This housing tops a compressed-air filter and carries it on the wall. Air enters from the left, spins down round the outside, and returns up the middle to leave on the right. Datum: pipe axis and mid-length.

- Inlet at x = −62.5: G 1 1/2 stud end, thread 22.5 deep, flat seat at least 56 wide.
- Outlet at x = +62.5: G 1 1/2 nipple, thread 18 long, hexagon 50 across flats.
- Below: adapter with M88 × 2 female thread, 14 long, seating 34 below the axis on a 98 diameter, with an 85 × 3 O-ring.
- A swirl cap, bore 35 and hub 50, presses up against the central return passage 32 below the axis. Its vanes are 76 across and reach 44 below.
- An M6 tie rod on the vertical centreline ends 20 above the axis.
- M6 bracket screws run horizontally across the pipe at x = ±52, 34 above the axis.
- 25 bar, wet air, 5 to 50 °C. 3,000 a year.

Two crossing air paths have to share one pressure-tight housing, which suits a casting with cores. The wall lugs are about 15 to 18 mm thick, too heavy for pressure die casting, so I choose gravity die-cast A356, with slides for the ports.

A 78 mm bell opens downward. In it stands a riser, 45 mm outside and 36 mm in the bore, which leaves a horseshoe chamber for the incoming air. A bridge with walls of about 4 mm carries the outlet from the riser to the right-hand port. All cores taper, so they draw straight.

The O-ring groove leaves 3.7 mm of wall round the bell: 2.5 × 38.8/3.7 = 26 MPa at 25 bar. The roof is 6 mm thick. Pockets 19 mm deep take metal out of the four heavy corners beside the ports and leave 3.5 mm round the threads.

Port faces of 58 mm give the stud end its seat. The lug holes are 8 mm. Threads, seats and the M6 hole are machined afterwards, and two sunk arrows show the flow.

CAD program (build123d, mm):

```python
"""Filter head."""

from collections import namedtuple
from math import floor, radians, tan
from build123d import *

FOOT = (Align.CENTER, Align.MIN)
ALONG = Rot(0, 90, 0)
SQUEEZE = 0.2
SERVICE_SQUEEZE = 0.15


class Ring(namedtuple("Ring", "bore cord squeeze", defaults=[SQUEEZE])):
    """An O-ring and the room that it takes."""
    gland = property(lambda s: s.bore + 2 * (1 - s.squeeze) * s.cord)
    width = property(lambda s: 1.5 * s.cord)
    lead = property(lambda s: 0.4 * s.cord)


class Thread(namedtuple("Thread", "d pitch length ring", defaults=[None])):
    """A screwed joint, measured from its shoulder; its O-ring lies in the relief of the male thread."""
    core = property(lambda s: floor(10 * (s.d - s.pitch) + 0.01) / 10)
    relief = property(lambda s: s.ring.width if s.ring else round(1.6 * s.pitch, 1))
    root = property(lambda s: s.ring.bore if s.ring else round(s.d - 1.5 * s.pitch, 1))
    tapped = property(lambda s: s.length + s.pitch / 2)
    depth = property(lambda s: s.length + 2 * s.pitch)


DRAFT, CORE_DRAFT, BLEND = 0.75, 1.25, 2
ARROW_TIP, ARROW_TAILS, ARROW_W, ARROW_H = (5, 0), [(-5, 0), (1.5, 3), (1.5, -3)], 1.5, 0.5  # the way of the air, sunk into the housing's top
PORT = Thread(47.8, 2.309, 18)  # ISO 228 G 1 1/2, for the outlet's nipple; timed, so that the shoulders seat with the bowl plumb
PIPE_PORT = PORT._replace(length=21.5)  # the inlet, threaded 22.5 deep for an ISO 1179 stud end
FILTER_PORTS = (PIPE_PORT, PORT)
HEAD_THREAD = Thread(88, 2, 14, Ring(85, 3, SERVICE_SQUEEZE))
ROD_THREAD = Thread(6, 1, 11)
HEAD_L, HEAD_W, HEAD_TOP, HEAD_BOTTOM = 125, 64, 30, -34
BARREL_D, BARREL_EDGE, COLLAR_D, COLLAR_T = 88, 6, 100, 4
LUG_X, LUG_Z, LUG_R, LUG_FOOT, LUG_HOLE, LUG_EDGE = 52, 34, 7.5, 18, 8, 1
BOSS_D, BOSS_FACE_D, BOSS_H = 60, 58, 3  # round the ports; ISO 1179 asks for a flat seat of 56
FILTER_ARROWS = [(0, -30), (0, 30)]
BELL_D, BELL_TOP, PORT_CORE_D = 78, 24, 43.4
RISER_D, RISER_BORE, RISER_Z, BRIDGE_W, OUTLET_D, OUTLET_END = 45, 36, -32, 44, 36, 8
ROD_BOSS_D = 13
ROD_BOSS_Z = 9
CORNER_POCKET, POCKET_PITCH, POCKET_H = (22, 17), (93, 39), 19
ADAPTER_D = 98


def lean(height, angle=DRAFT):
    return abs(height) * tan(radians(angle))


def turned(*points):
    """A solid about z from its half section (r, z); a third number rounds that corner."""
    with BuildPart() as solid:
        with BuildSketch(Plane.XZ) as half:
            with BuildLine():
                Polyline(*[p[:2] for p in points], close=True)
            make_face()
            for r, z, radius in (p for p in points if len(p) == 3):
                fillet(half.vertices().sort_by_distance((r, z, 0))[0], radius)
        revolve(axis=Axis.Z)
    return solid.part


def cored(outline):
    """The solid between an outline and the axis."""
    return turned((0, outline[0][1]), *outline, (0, outline[-1][1]))


def groove(root, z, width):
    return turned((root / 2, z), (root / 2 + 6, z), (root / 2 + 6, z + width), (root / 2, z + width))


def stud(thread, z=0):
    """The outline of a male thread, from its tip up to a shoulder at z."""
    r, lead = thread.d / 2, 0.7 * thread.pitch
    return [(r - lead, z - thread.length), (r, z - thread.length + 1.2 * thread.pitch), (r, z)]


def relief(thread, z=0):
    return groove(thread.root, z - thread.relief, thread.relief)


def mouth(thread):
    """The outline of the chamfer, and of the O-ring's seat, in front of a female thread."""
    if not thread.ring:
        return [(thread.d / 2 + 0.3, 0), (thread.d / 2, -0.3)]
    r = thread.ring.gland / 2
    return [(r + lean(thread.ring.lead, 30), 0), (r, -thread.ring.lead), (r, -thread.ring.width), (thread.d / 2, -thread.ring.width)]


def socket(thread, depth=None):
    """The room of a female thread below z = 0: tapped through to depth, or blind with a run-out."""
    if depth:
        return cored([*mouth(thread), (thread.d / 2, -depth)])
    return cored([*mouth(thread), (thread.d / 2, -thread.tapped), (thread.core / 2, -thread.tapped), (thread.core / 2, -thread.depth)])


def arch(width, height, radius, length, angle=DRAFT):
    """A bar along x that stands on z = 0, with drafted sides and rounded upper edges."""
    with BuildPart() as bar:
        with BuildSketch(Plane.YZ) as section:
            Trapezoid(width, height, 90 - angle, align=FOOT)
            if radius:
                fillet(section.vertices().group_by(Axis.Y)[-1], radius)
        extrude(amount=length / 2, both=True)
    return bar.part


def duct(width, length):
    """A passage's wall inside a casting: half round below the pipe's axis, drafted up to the roof."""
    rise = HEAD_TOP + width / 2
    return Pos(0, 0, HEAD_TOP) * Rot(180, 0, 0) * arch(width + 2 * lean(HEAD_TOP, CORE_DRAFT), rise, width / 2 - 0.1, length, CORE_DRAFT)


def ends(length):
    """The inlet's and the outlet's face, z pointing out."""
    return [Location((side * length / 2, 0, 0), (0, side * 90, 0)) for side in (-1, 1)]


def port_core(*steps):
    """A slide's core below a port's face: the port, then further (diameter, depth) steps."""
    outline, start = [], 0
    for d, depth in steps:
        outline += [(d / 2, -start), (d / 2 - lean(depth - start, CORE_DRAFT), -depth)]
        start = depth
    return cored(outline)


def port_boss(d, face):
    return cored([(face / 2, 0), (d / 2, -BOSS_H), (d / 2, -2 * BOSS_H)])


def arrow():
    with BuildPart() as mark:
        with BuildSketch():
            for tail in ARROW_TAILS:
                SlotArc(Edge.make_line(tail, ARROW_TIP), ARROW_W)
        extrude(amount=-ARROW_H)
    return mark.part


def blended(block, body, above):
    """A block and a round body as one casting, blended where they meet above a height."""
    both = block + body
    return both.fillet(BLEND, [edge for edge in new_edges(block, body, combined=both) if edge.center().Z > above])


def barrel(block):
    """A head's barrel on its collar, blended into the block that carries the ports."""
    collar_top = HEAD_BOTTOM + COLLAR_T
    body = cored([(COLLAR_D / 2, HEAD_BOTTOM), (COLLAR_D / 2 - lean(COLLAR_T, 2), collar_top, 1.5), (BARREL_D / 2, collar_top, 3),
                  (BARREL_D / 2 - lean(HEAD_TOP - collar_top), HEAD_TOP, BARREL_EDGE)])
    return blended(Pos(0, 0, HEAD_BOTTOM) * block, Rot(0, 0, 90) * body, collar_top + 3)


def lug_plates():
    height = LUG_Z + LUG_R - HEAD_BOTTOM
    with BuildPart() as plates:
        with Locations(*[Location((x, 0, HEAD_BOTTOM), (0, 0, 90)) for x in (-LUG_X, LUG_X)]):
            add(arch(LUG_FOOT, height, LUG_R - 0.1, 2 * HEAD_W, CORE_DRAFT))
        add(Pos(0, 0, HEAD_BOTTOM) * arch(HEAD_W, 2 * height, 0, HEAD_L), mode=Mode.INTERSECT)
        fillet([edge for edge in plates.edges() if edge.center().Z > 0 and edge.center().Y ** 2 > 1], LUG_EDGE)
    return plates.part


SPIGOT_END = HEAD_BOTTOM - HEAD_THREAD.length


def bell():
    """The room in a head that opens toward the bowl."""
    return cored([(BELL_D / 2, SPIGOT_END), (BELL_D / 2 - lean(BELL_TOP - SPIGOT_END, CORE_DRAFT), BELL_TOP, 3)])


def corner_pockets():
    """Cored from below in the four heavy corners beside the ports, outside the collar that backs the O-ring."""
    with BuildPart() as pockets:
        with BuildSketch(Plane.XY.offset(HEAD_BOTTOM)):
            with GridLocations(*POCKET_PITCH, 2, 2):
                RectangleRounded(*CORNER_POCKET, 2)
        extrude(amount=POCKET_H, taper=2.5)
        Cylinder(PORT.d / 2 + 3.5, HEAD_L, rotation=(0, 90, 0), mode=Mode.SUBTRACT)
        add(cored([(ADAPTER_D / 2, HEAD_BOTTOM), (ADAPTER_D / 2 + 1, HEAD_BOTTOM + POCKET_H)]), mode=Mode.SUBTRACT)
    return pockets.part


def finished_head(casting, ports):
    """The casting with its ports, adapter thread and wall holes."""
    with BuildPart() as head:
        add(casting)
        add(turned((BELL_D / 2, SPIGOT_END), *stud(HEAD_THREAD, HEAD_BOTTOM), (BELL_D / 2 - lean(HEAD_THREAD.length, CORE_DRAFT), HEAD_BOTTOM)))
        add(relief(HEAD_THREAD, HEAD_BOTTOM), mode=Mode.SUBTRACT)
        add([end * socket(port) for end, port in zip(ends(HEAD_L), ports)], mode=Mode.SUBTRACT)
        with Locations(*[Location((x, 0, LUG_Z), (90, 0, 0)) for x in (-LUG_X, LUG_X)]):
            Hole(LUG_HOLE / 2)
    return head.part


def filter_cores():
    inlet, outlet = ends(HEAD_L)
    return [inlet * port_core((PORT_CORE_D, HEAD_L / 2 - RISER_D / 2 - 5)),
            outlet * port_core((PORT_CORE_D, PORT.depth + 1), (OUTLET_D, HEAD_L / 2 - OUTLET_END))]


def filter_casting():
    rise = BELL_TOP - RISER_Z
    with BuildPart() as room:  # a horseshoe round the riser
        add(bell())
        add(cored([(RISER_D / 2, RISER_Z), (RISER_D / 2 + lean(rise, CORE_DRAFT), BELL_TOP)]), mode=Mode.SUBTRACT)
        add(Pos(BELL_D / 2, 0, 0) * duct(BRIDGE_W, BELL_D), mode=Mode.SUBTRACT)
        add(Pos(BELL_D / 2, 0, 0) * ALONG * cored([(BRIDGE_W / 2 - 1, -8), (BRIDGE_W / 2 + 7, 0)]), mode=Mode.SUBTRACT)  # the wall behind the outlet's thread
        add(turned((0, RISER_Z), (RISER_BORE / 2, RISER_Z), (RISER_BORE / 2 - lean(rise, CORE_DRAFT), BELL_TOP, 2),
                   (ROD_BOSS_D / 2 + 0.7, BELL_TOP, 2), (ROD_BOSS_D / 2, ROD_BOSS_Z), (0, ROD_BOSS_Z)))
    with BuildPart() as head:
        add(barrel(arch(HEAD_W, HEAD_TOP - HEAD_BOTTOM + 2 * BLEND, 0, 2 * LUG_X)))
        split(bisect_by=Plane.XY.offset(HEAD_TOP), keep=Keep.BOTTOM)
        add(lug_plates())
        with Locations(*ends(HEAD_L)):
            add(port_boss(BOSS_D, BOSS_FACE_D))
        with Locations(*[(*place, HEAD_TOP) for place in FILTER_ARROWS]):
            add(arrow(), mode=Mode.SUBTRACT)
        add([room.part, corner_pockets(), *filter_cores()], mode=Mode.SUBTRACT)
    return head.part


def drilled(d, depth):
    """A hole below z = 0 that ends in the drill's point."""
    return turned((0, 0), (d / 2, 0), (d / 2, -depth), (0, -depth - 0.3 * d))


with BuildPart() as head:
    add(finished_head(filter_casting(), FILTER_PORTS))
    with Locations(Location((0, 0, ROD_BOSS_Z), (180, 0, 0))):  # for the tie rod
        add([drilled(ROD_THREAD.core, ROD_THREAD.depth + 3), socket(ROD_THREAD, ROD_THREAD.depth)], mode=Mode.SUBTRACT)

result = head.part
```
